This part joins a small drone's removable wing to the flat deck of its pod and closes the pod's top there. From the wing's leading edge (y aft along the chord, z square to it) four nylon M6 bolts come down to z −25 at y 48 (x ±14) and y 200 (x ±12), two 6 mm dowels stand at y 110 and 178, and a 22 × 9 × 10 mm socket meets the wing's plug at y 133; the wing's underside is at z −10.5 at the front bolts and −5.2 at the rear ones. The deck lies 63 mm below the leading edge, with the chord 2.5° nose-up to it, and has 4.2 mm holes at x ±18, 46 and 198 mm aft; the pod is about 75 mm wide there and 45 mm higher at its crown. The saddle runs from 19 mm ahead of the leading edge to 225 mm aft, where it is glued to the tail boom's mount and the tail's leads pass through, 36 mm below the leading edge. The bolts break at about 800 N each, 70 N·m in roll, and must go first; warm air leaves on the left; 30 a year.

The saddle must outlast its bolts, so I follow their force. Each pulls on an M6 insert 12 mm long in a 14 mm boss. At 800 N the plastic round the insert sees 800 / (π × 7 × 12) = 3 MPa. A 2 mm cross-web ties each pair of bosses to the walls.

In roll the wing bears on the whole width of the plinth, whose roof is about 3 mm thick. The moment goes down to a glued rim on each side of the deck. 70 N·m over about 64 mm is 1.1 kN, on some 1,440 mm² of bond: under 1 MPa.

Everything else is a thin shell, 2 mm in the plinth and 1.5 mm where it continues the pod's outside. Its floor is open in the middle for leads, and four pegs drop into the deck's holes to place it. Two slots of 44 × 6 mm on the left let the air out. A hollow, curved piece with inclined seats suits nylon powder printing in PA12, with no tool to build for 30 a year.

The model, in CadQuery:

```python
"""Wing saddle, in the aircraft's frame: x to the left, y aft, z up. The wing's leading edge lies at y 545, z 213, and the deck's top at z 150; WING places what is measured from the leading edge along the chord."""

import math
import cadquery as cq

GLUE = 0.1  # bond line
BOND, SLIDE = 0.3, 0.4  # on the diameter of a cut or printed hole: for a bonded tube, and for one that is pulled out
PLY = 3  # the deck's thickness
CHANNEL_PITCH = 22.5
PRINT_WALL = 1.5
WING_Y, WING_Z, INCIDENCE = 545, 213, 2.5
ROOT_CHORD = 328
EDGE = 1.4  # trailing edge
FLANK = {1: 0.21, -1: 0.035}  # slope of the straight upper and lower flanks
FOIL = {1: [(0, 0), (0.001, 0.02), (0.05, 0.125), (0.5, 0.105), (0.75, 0.0525)], -1: [(0, 0), (0.001, -0.021), (0.06, -0.0329), (0.2, -0.028)]}  # near Clark Y, as Bezier poles
SPAR_Y = 88
DUCT_Y = SPAR_Y + 2 * CHANNEL_PITCH
BOLT_PAIRS = ((14, 48), (12, 200))
BOLT_NUT = -12
BOLT_INSERT = 12
DOWEL_Y = (110, 178)
DOWEL_D = 6
PLUG_L, PLUG_W, PLUG_H = 22, 9, 10  # keyed connector at each field joint
POD_ROWS = [(208, 18, 66, 100, 108, 0, 0), (208, 31, 38, 88, 137, 0, 0.8), (230, 45, 14, 60, 176, 0, 1), (270, 55, 0, 35, 187, 0, 1), (335, 57, -2, 30, 187, 0, 1), (400, 57, -2, 30, 187, 0, 1),
            (465, 56, -2, 30, 188, 0, 1), (510, 55, 1, 30, 190, 0, 1), (545, 53, 4, 44, 192, 0, 1), (590, 51, 6, 44, 194, 0.03, 1), (660, 49, 10, 44, 196, 0.1, 1), (740, 47, 13, 44, 196, 0.35, 1),
            (798, 46, 15, 44, 196, 0.54, 1), (818, 46, 15, 44, 196, 0.56, 1), (827, 45, 16, 44, 195, 0.56, 1), (828, 37, 24, 48, 187, 0.56, 1)]
POD_LEAN_Z, POD_DRAFT = 51, 0.05
PEG_D = 4
SADDLE_PEGS = ((18, 591), (18, 743))
DECK_Y = 526
DECK_Z = 150
DECK_SPLIT = 770
DECK_WINDOW = 29
PYLON = ((162, [(0, 529), (24, 529), (38, 590), (30, 700), (22, 775)]), (209, [(0, 549), (20, 549), (34, 595), (28, 700), (17, 775)]))  # height, Bezier poles in plan
CUT_R = 6.5  # corners of the openings
VENT, VENT_Y, VENT_Z = (44, 6), 712, (160, 171)  # on the left, under the wing: way out for the air that enters through the motor
BOOM_Z = 177
WING = cq.Location((0, WING_Y, WING_Z), (1, 0, 0), -INCIDENCE)
SIDES = (1, -1)
BOLTS = [(s * x, y) for x, y in BOLT_PAIRS for s in SIDES]


def slab(x0, x1, y0, y1, z0, z1):
    return cq.Workplane(origin=(x0, y0, z0)).box(x1 - x0, y1 - y0, z1 - z0, centered=False)


def on_wing(part):
    """The part, moved from the wing's frame to the aircraft's."""
    return cq.Workplane(obj=part.val().moved(WING))


def bezier(poles, t):
    n = len(poles) - 1
    return [sum(math.comb(n, i) * (1 - t) ** (n - i) * t**i * p[k] for i, p in enumerate(poles)) for k in range(len(poles[0]))]


def faired(rows, s):
    """The row at s on the cubic B-spline that these rows control."""
    k = min(int(s), len(rows) - 2)
    u = s - k
    rows = [[2 * a - b for a, b in zip(*rows[:2])], *rows, [2 * b - a for a, b in zip(*rows[-2:])]]
    weights = ((1 - u) ** 3, 3 * u**3 - 6 * u**2 + 4, -3 * u**3 + 3 * u**2 + 3 * u + 1, u**3)
    return [sum(f * v for f, v in zip(weights, column)) / 6 for column in zip(*rows[k:k + 4])]


def fair(points):
    return cq.Edge.makeSpline(points, parameters=list(range(len(points))))


def closed(*edges):
    """The edges in a ring, with a straight line from the last to the first."""
    return cq.Wire.assembleEdges([*edges, cq.Edge.makeLine(edges[-1].endPoint(), edges[0].startPoint())])


def under(y):
    """Height of the wing's flat underside."""
    return -FLANK[-1] * (ROOT_CHORD - y) - EDGE / 2


def flank(side, inset):
    """The upper (1) or lower (-1) line of the wing's section, inset from the outside: the tenths of its curve, the curve's end tangents, and the end of its straight."""
    poles = [(u * ROOT_CHORD, v * ROOT_CHORD + (side * EDGE / 2 if k > 1 else 0)) for k, (u, v) in enumerate(FOIL[side])]  # the nose keeps its radius
    ways = [(cq.Vector(*bezier(poles, k / 10 + 1e-4)) - cq.Vector(*bezier(poles, k / 10 - 1e-4))).normalized() for k in range(11)]
    points = [cq.Vector(inset, 0)] + [cq.Vector(*bezier(poles, k / 10)) + cq.Vector(ways[k].y, -ways[k].x) * (side * inset) for k in range(1, 11)]
    tail = points[-1] + ways[-1] * ((ROOT_CHORD - points[-1].x) / ways[-1].x)
    return points, [ways[0], ways[-1]], tail


def centre_body(x0, x1, inset=0):
    (upper, upper_ways, upper_tail), (lower, lower_ways, lower_tail) = (flank(side, inset) for side in SIDES)
    tenths = list(range(11))
    return (
        cq.Workplane("YZ", origin=(x0, 0, 0))
        .spline(upper, tangents=upper_ways, parameters=tenths)
        .lineTo(upper_tail.x, upper_tail.y)
        .lineTo(lower_tail.x, lower_tail.y)
        .lineTo(lower[-1].x, lower[-1].y)
        .spline(lower, tangents=lower_ways, parameters=tenths)
        .wire()
        .extrude(x1 - x0)
    )


LAST_ROW = len(POD_ROWS) - 1
AROUND = {"belly": 5, "side": 8}  # steps from keel to chine, and from chine to top


def pod_point(s, flank, t):
    """A point of the pod's outside: s counts the rows, t runs up its belly or its side."""
    y, w, keel, chine, top, lean, sharp = faired(POD_ROWS, s)
    poles = {"belly": [(0, keel), (0.38 * w, keel + 0.02 * w), ((1 - 0.26 * sharp) * w, chine - 0.52 * (chine - keel)), (w, chine)],
             "side": [(w, chine), (w, chine + 0.16 * (top - chine)), (0.97 * w, chine + 0.62 * (top - chine)), (0.6 * w, top - 0.035 * w), (0, top)]}
    x, z = bezier(poles[flank], t)
    return cq.Vector(x, y + lean * (z - POD_LEAN_Z) + POD_DRAFT * x * (1 - 2 * s / LAST_ROW), z)


def pod_normal(s, flank, t):
    if s in (0, LAST_ROW):  # the flat ends
        keel = pod_point(s, "belly", 0)
        return (pod_point(s, "side", 0) - keel).cross(pod_point(s, "side", 1) - keel).normalized() * (-1 if s else 1)
    return (pod_point(s + 0.01, flank, t) - pod_point(s - 0.01, flank, t)).cross(pod_point(s, flank, t + 0.01) - pod_point(s, flank, t - 0.01)).normalized()


def pod_section(s, inset):
    """Belly and side, which meet in a mitre at the chine."""
    belly, side = ([pod_point(s, flank, k / steps) - pod_normal(s, flank, k / steps) * inset for k in range(steps + 1)] for flank, steps in AROUND.items())
    below, above = pod_normal(s, "belly", 1), pod_normal(s, "side", 0)
    belly[-1] = side[0] = pod_point(s, "side", 0) - (below + above) * (inset / (1 + below.dot(above)))
    belly[0], side[-1] = (cq.Vector(0, p.y + (p.x * above.x / above.y if s in (0, LAST_ROW) else 0), p.z) for p in (belly[0], side[-1]))
    return closed(fair(belly), fair(side))


def pod_half(inset=0):
    """The left half of the pod, solid; its sections stand closer round chin and stern."""
    body = cq.Solid.makeLoft([pod_section(k / 6, inset) for k in range(6 * LAST_ROW + 1) if k % 2 == 0 or not 6 < k < 6 * (LAST_ROW - 1)])
    middle, *outside = sorted(body.Faces(), key=lambda face: face.BoundingBox().xmax)
    return cq.Solid.makeSolid(cq.Shell.makeShell([*outside, cq.Face.makeFromWires(middle.outerWire())]))  # flat on the centre plane


def opening(inset=0):
    """The deck's opening in the pod."""
    return slab(-99, 99, DECK_Y + inset, 960 - inset, DECK_Z + inset, 260 - inset).edges("|X").fillet(CUT_R - inset)


def peg(x, y, z):
    """Hangs from a printed face at z, with a lead-in."""
    return (
        cq.Workplane("XZ", origin=(x, y, z))
        .polyline([(0, 0.2 - PLY), (PEG_D / 2 - 0.5, 0.2 - PLY), (PEG_D / 2, 1 - PLY), (PEG_D / 2, 1), (0, 1)])
        .close()
        .revolve(360, (0, 0, 0), (0, 1, 0))
    )


def cut_from_pod(inset, within):
    """The left half of the solid pod inside the deck's opening."""
    return cq.Workplane(obj=pod_half(inset)).intersect(opening(inset).intersect(within))


def pylon(inset):
    """The plinth under the wing, left half."""
    wires = []
    for z, poles in PYLON:
        poles = [cq.Vector(max(x - inset, 0), y + inset * (k < 2), z) for k, (x, y) in enumerate(poles)]
        wires.append(closed(cq.Edge.makeBezier(poles), cq.Edge.makeLine(poles[-1], cq.Vector(0, poles[-1].y, z))))
    return cq.Workplane(obj=cq.Solid.makeLoft(wires, True))


ahead = slab(-99, 99, 0, DECK_SPLIT, 0, 300)
seat = (WING * cq.Location((0, DUCT_Y, under(DUCT_Y)))).toTuple()[0][2]
inner = slab(-99, 99, 0, DECK_SPLIT - PRINT_WALL, 0, seat - 3)
room = (
    cut_from_pod(PRINT_WALL, inner)
    .union(pylon(2).intersect(inner))
    .union(slab(0, DECK_WINDOW, DECK_Y + 4, DECK_SPLIT - PRINT_WALL, DECK_Z - 1, DECK_Z + 3))
)
webs = (
    cq.Workplane()
    .pushPoints(BOLT_PAIRS).circle(14 / 2).extrude(BOLT_NUT - BOLT_INSERT - 3)
    .pushPoints([(0, y) for _, y in BOLT_PAIRS]).rect(120, 2).extrude(-80)
    .moveTo(0, DUCT_Y).rect(PLUG_W + 4, PLUG_L + 4).extrude(under(DUCT_Y) - PLUG_H)
)
for y in DOWEL_Y:
    webs = webs.moveTo(0, y).circle(11 / 2).extrude(under(y) - 12)

saddle = (
    cut_from_pod(0, ahead)
    .union(pylon(0).intersect(ahead))
    .cut(room.cut(on_wing(webs)))
    .cut(on_wing(centre_body(-50, 50)))
    .cut(on_wing(centre_body(-50, 50, -SLIDE).intersect(slab(-50, 50, -9, 12, -30, 0))))  # the leading edge's tape
    .cut(cq.Workplane("XZ", origin=(0, DECK_SPLIT + 1, BOOM_Z)).circle(18 / 2).extrude(10))  # the tail's leads
    .union(cq.Workplane(origin=(0, 0, DECK_Z)).pushPoints(SADDLE_PEGS).circle(PEG_D / 2 + 1).extrude(5))
)
for x, y in SADDLE_PEGS:
    saddle = saddle.union(peg(x, y, DECK_Z))
saddle = saddle.mirror("YZ", union=True)

holes = (
    cq.Workplane()
    .pushPoints(BOLTS).circle(7 / 2).extrude(BOLT_NUT - BOLT_INSERT)
    .pushPoints(BOLTS).circle(6.4 / 2).extrude(BOLT_NUT - BOLT_INSERT - 5)
)
for y in DOWEL_Y:
    holes = holes.moveTo(0, y).circle((DOWEL_D + BOND) / 2).extrude(under(y) - 10)
plug = cq.Workplane(origin=(0, DUCT_Y, 0)).box(PLUG_W + 2 * GLUE, PLUG_L + 2 * GLUE, 60).edges("|Z").fillet(0.5)
vents = cq.Workplane("YZ", origin=(35, 0, 0)).pushPoints([(VENT_Y, z) for z in VENT_Z]).box(*VENT, 40).edges("|X").fillet(2.5)

result = saddle.cut(on_wing(holes)).cut(on_wing(plug)).cut(vents)
```
